- Protects a motor's encoder from coolant and knocks, and carries its cable socket.
- Datum: flat shield face z = 0, on the shaft's axis, z rearward, y up. The face is flat up to y = 88.
- On that face: a spigot 97.96 across and 3.5 high, and four M4 threads 9 deep on a 114 circle at 45°.
- Inside: an encoder 48 across and 34 high, with fifteen 1 mm wires looped round it out to radius 40.
- Socket centred at z = 23, facing up: 39 mm square foot, M3 screws 30 x 30 reaching 4 in, insert 24 across, gasket 35 across and 2 thick to be squeezed by a fifth. The wires' 18 x 10 plug must pass through its opening.
- Socket and cap stand 26.5 high; everything stays below y = 160 and z = 89.
- IP65, -20 to +40 °C. Comes off for service. 3,000 a year.

One part has to give a deep round room, a hollow tower and a sealed foot. Pressure die-casting in A380 does that with 3.5 mm walls, and 3,000 a year carries the die. Everything draws along z: at least 1° of draft outside, 1.5° inside, and the fins run the same way.

The cover is 51 deep, which leaves 13.5 behind the encoder. The tower's top is at y = 86.5, so its foot still lands on the shield's flat face. Its roof is 8 thick over the M3 threads, so the drills stop 1.5 short of the room and no screw hole leaks. A 25 mm opening passes the plug.

The socket's gasket lies in a recess 1.6 deep: it is squeezed from 2 to 1.6 as the metal faces meet. One O-ring groove runs round both the room and the tower. The 98 H8 register, the foot and the socket's seat are machined, and masked when the cover is then coated.

The model, in CadQuery:

```python
"""Encoder cover."""

import math
import cadquery as cq

BODY_L = 262
FLANGE_T = 18
LEAD_IN = 0.5
DIE_STOCK = 0.6
DRAFT, CORE_DRAFT = 1, 2  # outside, and at the foot's edge; the inside has 1.5 times the first
HOUSING_X, HOUSING_L = FLANGE_T, 179
REAR_X = HOUSING_X + HOUSING_L
REAR_T = 14
CAST_R = 2
COVER_X = REAR_X + REAR_T
COVER_L = BODY_L - COVER_X
COVER_D, COVER_WALL, COVER_EDGE_R = 103, 3.5, 3
FIN_D, FIN_T, FIN_R, FIN_PITCH, FINS_A_SIDE, FIN_L, FIN_RAKE = 118, 3.6, 0.8, 8, 9, 45, 15
FIN_DEPTH = 15  # with its root in the wall
TOWER_W, TOWER_L, TOWER_TOP = 41, 45.5, 86.5
TOWER_WALL, TOWER_RIB, TOWER_HOLE_D, TOWER_THREAD_L = 5, 8, 25, 5
COVER_FOOT_D, COVER_FOOT_T, COVER_BOSS_D = 121, 6.5, 11
COVER_PCD = 114
COVER_HOLE_D = 4.5
COVER_REGISTER_D = 98
COVER_REGISTER_L = 4
COVER_RING_D = 104
COVER_GROOVE_W = 2.5
COVER_GROOVE_DEPTH = 1.35
FEEDBACK_X = 234
SOCKET_PITCH = 30
GASKET_SEAT_D = 35.6
GASKET_SET = 1.6
SOCKET_SCREW_D = 3


def sin(degrees):
    return math.sin(math.radians(degrees))


def cos(degrees):
    return math.cos(math.radians(degrees))


def tan(degrees):
    return math.tan(math.radians(degrees))


def polar(radius, degrees):
    return radius * cos(degrees), radius * sin(degrees)


def diagonals(pcd):
    return [polar(pcd / 2, 45 + 90 * k) for k in range(4)]


SOCKET_POINTS = [(i * SOCKET_PITCH / 2, j * SOCKET_PITCH / 2) for i, j in ((1, 1), (-1, 1), (-1, -1), (1, -1))]


def turned(points):
    """A solid revolved about z, from corners (radius, z)."""
    return cq.Workplane("XZ").polyline(points).close().revolve(360, (0, 0), (0, 1))


def hang(sketch, width, height, top):
    """Adds a rectangle to the sketch, with its upper side at y = top."""
    return sketch.push([(0, top - height / 2)]).rect(width, height).reset()


def tap_drill(d):
    return {3: 2.5, 4: 3.3, 5: 4.2, 8: 6.8}[d]


def thread_pitch(d):
    return {3: 0.5, 4: 0.7, 5: 0.8, 8: 1.25}[d]


def drill_depth(d, length):
    """The full diameter of a tap drill runs two pitches past the thread."""
    return length + 2 * thread_pitch(d)


def blind_thread(d, length):
    """The room of a blind tapped hole, from z = 0 down, with the 140 degree point of its drill."""
    r, deep = tap_drill(d) / 2, drill_depth(d, length)
    return turned([(0, 0), (d / 2, 0), (d / 2, -length), (r, -length), (r, -deep), (0, -deep - r * tan(20))])


TOWER_FACE = cq.Plane(origin=(0, TOWER_TOP, FEEDBACK_X - COVER_X), xDir=(0, 0, 1), normal=(0, 1, 0))


def cover_room():
    """The inside of the cover, as the die's core forms it: a round room, and the tower's, with two ribs in its roof for the socket's screws."""
    register, inner, deep = COVER_REGISTER_D / 2 - DIE_STOCK, COVER_D / 2 - COVER_WALL, COVER_L - COVER_WALL
    room = (
        turned([(0, -DIE_STOCK), (register + 0.2, -DIE_STOCK), (inner, COVER_REGISTER_L),
                (inner - (deep - COVER_REGISTER_L) * tan(1.5 * DRAFT), deep), (0, deep)])
        .faces(">Z").edges().fillet(CAST_R)
    )
    section = hang(cq.Sketch(), TOWER_W - 2 * TOWER_RIB, 2 * TOWER_RIB, TOWER_TOP - TOWER_WALL)
    section = hang(section, TOWER_W - 2 * TOWER_WALL, TOWER_TOP / 2, TOWER_TOP - TOWER_RIB)
    section = section.clean().vertices().fillet(1.4).reset()
    tower = (
        cq.Workplane("XY", origin=(0, 0, -DIE_STOCK))
        .placeSketch(section)
        .extrude(TOWER_L - COVER_WALL + DIE_STOCK, taper=1.5 * DRAFT)
    )
    return room.union(tower)


def cover_ring_path():
    """The middle of the O-ring's groove, round the cover's room and the tower's."""
    path = hang(cq.Sketch().circle(COVER_RING_D / 2), TOWER_W - TOWER_WALL, TOWER_TOP / 2, TOWER_TOP - TOWER_WALL / 2)
    corners = cq.selectors.BoxSelector((-TOWER_W, 1, -1), (TOWER_W, TOWER_TOP, 1))
    return path.clean().vertices(corners).fillet(5).reset()


def at_fin_root(edge):
    """Whether the edge is one where a fin meets the round wall; the wall's own edges are lines and circles."""
    c = edge.Center()
    return (
        edge.geomType() not in ("LINE", "CIRCLE")
        and c.z > COVER_FOOT_T + 0.5
        and math.hypot(c.x, c.y) < COVER_D / 2
    )


def encoder_cover_casting():
    """As it leaves the pressure die, which parts at the edge of the foot."""
    fin = (
        cq.Workplane("XY", origin=(0, 0, COVER_FOOT_T - 1))
        .center(-FIN_DEPTH / 2, 0)
        .slot2D(FIN_DEPTH, FIN_T)
        .extrude(COVER_L - COVER_FOOT_T, taper=DRAFT)
    )
    rake = cq.Plane(origin=(0, 0, FIN_L), xDir=(0, 1, 0), normal=(sin(FIN_RAKE), 0, cos(FIN_RAKE)))
    fin = fin.cut(cq.Workplane(rake).rect(4 * FIN_DEPTH, 4 * FIN_DEPTH).extrude(FIN_DEPTH))
    fin = fin.faces(">Z").edges().fillet(FIN_R)

    # the fins of each side stand parallel, with their tips on one circle; the tower takes the place of the middle ones on top
    offsets = [FIN_PITCH * (k - FINS_A_SIDE // 2) for k in range(FINS_A_SIDE)]
    fins = [
        fin.val().moved(cq.Location((0, 0, 0), (0, 0, 1), side) * cq.Location((math.sqrt((FIN_D / 2) ** 2 - y ** 2), y, 0)))
        for side in (0, 90, 180, 270) for y in offsets if side != 90 or abs(y) > TOWER_W / 2
    ]

    casting = (
        cq.Workplane("XY")
        .circle(COVER_D / 2)
        .extrude(COVER_L, taper=DRAFT)
        .faces(">Z").edges().fillet(COVER_EDGE_R)
    )
    foot = (
        cq.Workplane("XY", origin=(0, 0, -DIE_STOCK))
        .placeSketch(cq.Sketch().circle(COVER_FOOT_D / 2).push(diagonals(COVER_PCD)).circle(COVER_BOSS_D / 2).reset().clean())
        .extrude(COVER_FOOT_T + DIE_STOCK, taper=CORE_DRAFT)
    )
    section = hang(cq.Sketch(), TOWER_W, TOWER_TOP / 2 + 4, TOWER_TOP + 2 * DIE_STOCK)
    # fills the slit between the tower and the nearest fins
    section = hang(section, 6 * FIN_PITCH, FIN_PITCH, FIN_D / 2 - FIN_PITCH)
    tower = (
        cq.Workplane("XY", origin=(0, 0, -DIE_STOCK))
        .placeSketch(section.clean())
        .extrude(TOWER_L + DIE_STOCK, taper=DRAFT)
    )
    casting = casting.union(foot).union(tower).union(cq.Workplane("XY").newObject(fins))
    casting = casting.edges().filter(at_fin_root).fillet(FIN_R)
    return casting.cut(cover_room())


register, clear = COVER_REGISTER_D / 2, TOWER_TOP + 10
cover = encoder_cover_casting()

# foot and register
cover = cover.cut(turned([(0, -1), (clear, -1), (clear, 0), (register + LEAD_IN, 0), (register, LEAD_IN),
                          (register, COVER_REGISTER_L), (0, COVER_REGISTER_L)]))
groove = cover_ring_path().wires().offset(COVER_GROOVE_W / 2).offset(-COVER_GROOVE_W / 2, mode="s").reset().clean()
cover = cover.cut(cq.Workplane("XY").placeSketch(groove).extrude(COVER_GROOVE_DEPTH))
cover = cover.cut(cq.Workplane("XY").pushPoints(diagonals(COVER_PCD)).circle(COVER_HOLE_D / 2).extrude(COVER_FOOT_T))

# the tower's face, with the socket's seat and screws
screw_hole = blind_thread(SOCKET_SCREW_D, TOWER_THREAD_L).val()
cover = (
    cover
    .cut(cq.Workplane(TOWER_FACE).rect(2 * TOWER_L, 2 * TOWER_W).extrude(5))
    .cut(cq.Workplane(TOWER_FACE).circle(TOWER_HOLE_D / 2).extrude(-(TOWER_RIB + 3)))
    .cut(cq.Workplane(TOWER_FACE).circle(GASKET_SEAT_D / 2).extrude(-GASKET_SET))
    .cut(cq.Workplane(TOWER_FACE).pushPoints(SOCKET_POINTS).eachpoint(lambda loc: screw_hole.moved(loc), True))
)

result = cover
```
